- Upright wall that ties a breaker's deck to the frame carrying its main shaft. Three contact springs push the two apart with 9 kN.
- Datum: x from the middle, z from the floor.
- Neighbours: side plates at x ±376; deck underside at z 701; a tie bar's top at z 530.
- Passing through at x -140: a lead screw with a 40 mm ring, z 670; a 12 mm rod, z 590; a bar 6 mm wide, z 601 to 618.
- An M10 stop bolt sits at x -140, z 572, and takes a 400 N push.
- M12 nuts and bolt ends stand on the tie bar at x ±178, up to z 544, in the wall's plane.
- Gussets meet it under the deck: 60 mm high at x -192 and -88, bringing 3 kN of racking thrust; 35 mm high at x ±102 and ±178.
- 600 a year; indoors.

This wall works mainly in tension, so it is one flat sheet of 4 mm S235, 752 × 171 mm, laser-cut and welded along all four edges.

Four 100 mm holes take out about 1 kg. Across their middle 752 - 400 - 12 = 340 mm of width remains, and 9000 / (340 × 4) gives a mean of 7 MPa. The holes stop 35.5 mm below the deck, so the 35 mm gussets land on solid metal. None is cut between x -230 and -50, where the two racking gussets meet the wall.

The lead screw's ring passes a 44 mm hole with 2 mm all round. Rod and bar share one keyhole-shaped opening, with 2 mm round the rod and 3 mm on each side of the bar. The stop bolt has a 10.5 mm hole and is held by a nut on each face.

Two notches in the lower edge, 36 mm wide and 30 mm high, clear the M12 nuts and leave 16 mm above the bolt ends.

The part in FreeCAD (millimetres):

```python
"""Bulkhead. Ties the poles to the main shaft's frame plates against the contact springs; the racking drive passes through it.

Drawn lying flat: X runs from the middle, Y is the height above the floor (the brief's z), and Z is the wall's thickness."""

import FreeCAD as App
import Part
from FreeCAD import Vector


def grid(us, vs):
    return [(u, v) for u in us for v in vs]


def both(size):
    return (-size, size)


WALL = 4
CASE_X = 380
CASE_TOP = 705
INNER_X = CASE_X - WALL
DECK_Z = CASE_TOP - WALL
SCREW_X = -140
SCREW_Z = 670
BAR_Z = 607
BAR_H = 12
LOCK_ROD_Z = 590
STOP_RING_D = 40
SCREW_PASSAGE = STOP_RING_D + 4
HUMP_H = 5
POLE_PITCH = 280
POLE_X = (-POLE_PITCH, 0, POLE_PITCH)
FRAME_TOP = 520
DAMPER_X = 178
TIE_T = 10
FORK_STOP = (SCREW_X, 572)
ROD_D = 12


def panel(u0, u1, v0, v1, thickness, radius=0):
    shape = Part.makeBox(u1 - u0, v1 - v0, thickness, Vector(u0, v0, 0))
    if radius:
        corners = [e for e in shape.Edges if e.BoundBox.ZLength > thickness / 2]
        shape = shape.makeFillet(radius, corners)
    return shape


def window(centre, width, height, thickness, radius=0):
    return panel(centre[0] - width / 2, centre[0] + width / 2,
                 centre[1] - height / 2, centre[1] + height / 2, thickness, radius)


def holes(shape, thickness, diameter, centres):
    for x, y in centres:
        shape = shape.cut(Part.makeCylinder(diameter / 2, thickness, Vector(x, y, 0)))
    return shape


def racking_passage(shape, thickness):
    """Close holes for the lead screw with its stop ring, the position bar and the interlock rod."""
    shape = holes(shape, thickness, SCREW_PASSAGE, [(SCREW_X, SCREW_Z)])
    shape = holes(shape, thickness, ROD_D + 4, [(SCREW_X, LOCK_ROD_Z)])
    return shape.cut(panel(SCREW_X - 6, SCREW_X + 6, LOCK_ROD_Z, BAR_Z + BAR_H / 2 + HUMP_H + 4, thickness, 2))


low = FRAME_TOP + TIE_T
bulkhead = panel(*both(INNER_X), low, DECK_Z, WALL)
bulkhead = racking_passage(bulkhead, WALL)
bulkhead = holes(bulkhead, WALL, 10.5, [FORK_STOP])
bulkhead = holes(bulkhead, WALL, 100, grid((*POLE_X, -SCREW_X), [(low + DECK_Z) / 2]))
for x in both(DAMPER_X):
    bulkhead = bulkhead.cut(window((x, low), 36, 60, WALL, 10))

result = bulkhead.removeSplitter()
Part.show(result)
```
